This bar crosses the front of a cabinet between two doors, one above the other. It fills the face between them and holds one hinge bush for each door.

Requirements, measured from the front face and the right-hand end:
- The bar is 600 mm long and fills the 40 mm between the door openings.
- Its front is flush with the doors. Behind it, a flat cross member lies 25 mm back and takes the joint. It is 556 mm long; the fronts of the cabinet's sides, flush with it, lie behind the bar's last 22 mm at each end.
- The hinge axis is vertical, 7.2 mm back and 8.2 mm in from the right end.
- One bush lies inside the top face and one inside the bottom, spigots pointing outwards. Each is 10 mm long overall and 11.6 mm in diameter, with a 7.9 mm locating spigot.
- The upper door rests about 60 N on its bush. Each door also pulls sideways with about 35 N.
- Both bushes must be in line after joining.
- Yearly need: 1,000.

Loads are small, so the shape is settled by the face and the bushes. A shallow box of 1.2 mm DC01 does both jobs: 600 × 40 mm on the face, with four walls folded back 25 mm to meet the cross member and, at the ends, the cabinet's sides. Its top and bottom walls carry the bushes, and the closed ends leave no raw edge at the cabinet's sides.

Each bush finds its place by its spigot in an 8 mm hole and is welded into the corner of the box. Two 10 mm bushes leave 20 mm between them inside the bar.

The hole's edge comes within 2 mm of the front sheet's inner face, right beside the bend. Cut in the flat, it would be pulled out of round in folding. It is therefore drilled in a jig afterwards, which also lines up the two holes. The bar is coated after welding.

The part in build123d (millimetres):

```python
"""Rail. The origin is the middle of the front face; x runs to the right, y down and z back."""

from build123d import *

WIDTH = 600
SKIN = 1.2
RAIL_H = 40
TRIM = 25
DOOR_W = 598
HINGE_Y = 7.2
HINGE_X = DOOR_W / 2 - HINGE_Y
SPIGOT_HOLE = 8


def folded(t, *points, bend=1):
    """Section of sheet that lies to the left of a line; bend is the inside radius in thicknesses."""
    line = [Vector(point) for point in points]
    lefts = [Vector(0, 0, 1).cross(b - a).normalized() for a, b in zip(line, line[1:])]
    other = [p + (m + n) * t / (1 + m.dot(n)) for p, m, n in zip(line, lefts[:1] + lefts, lefts + lefts[-1:])]
    with BuildSketch() as section:
        Polygon(line + other[::-1], align=None)
        for p, q, m, n in zip(line[1:], other[1:], lefts, lefts[1:]):
            for corner, radius in zip((q, p) if m.cross(n).Z > 0 else (p, q), (bend * t, bend * t + t)):
                fillet(section.vertices().sort_by_distance(corner)[0], radius)
    return section.sketch


def bar(section, length, plane=Plane.YZ):
    with BuildPart() as part:
        with BuildSketch(plane):
            add(section)
        extrude(amount=length / 2, both=True)
    return part.part


def channel(w, depth, t, lip=0, bend=1):
    """U section; its lips turn in, or out if negative."""
    half = [(w / 2, 0), (w / 2, depth - t * (lip < 0))]
    half += [(w / 2 - lip, half[1][1])] if lip else []
    return folded(t, *[(-x, y) for x, y in reversed(half)], *half, bend=bend)


def pan(w, h, depth, t, side_lip=0, end_lip=0, bend=1):
    """Tray on z = 0 with four walls and relieved corners."""
    relief = (2 * bend + 3) * t
    lip_length = w - 2 * (depth + 10)  # end lips stop short of the corners to let the punch in

    def walls(span, length, lip):
        with BuildPart() as pair:
            add(bar(channel(span, depth, t, lip, bend), length - 2 * t - 0.4))
            with GridLocations(length, 0, 2, 1):
                Box(relief, span, relief, mode=Mode.SUBTRACT)
        return pair.part

    with BuildPart() as part:
        add(walls(h, w, min(end_lip, 0)))
        if end_lip > 0:
            with Locations((0, 0, depth)):
                Box(lip_length + 3 * t, h, relief, mode=Mode.SUBTRACT)
            add(bar(channel(h, depth, t, end_lip, bend), lip_length))
        add(walls(w, h, side_lip), rotation=(0, 0, 90))
    return part.part


def trim(h, *walls):
    """Face bar, with a seat for a hinge bush in its upper (-1) or lower (1) wall."""
    with BuildPart() as part:
        add(pan(WIDTH, h, TRIM, SKIN))
        with Locations([(HINGE_X, s * h / 2, HINGE_Y) for s in walls]):
            Cylinder(SPIGOT_HOLE / 2, 2 * SKIN, rotation=(90, 0, 0), mode=Mode.SUBTRACT)
    return part.part


result = trim(RAIL_H, -1, 1)
```
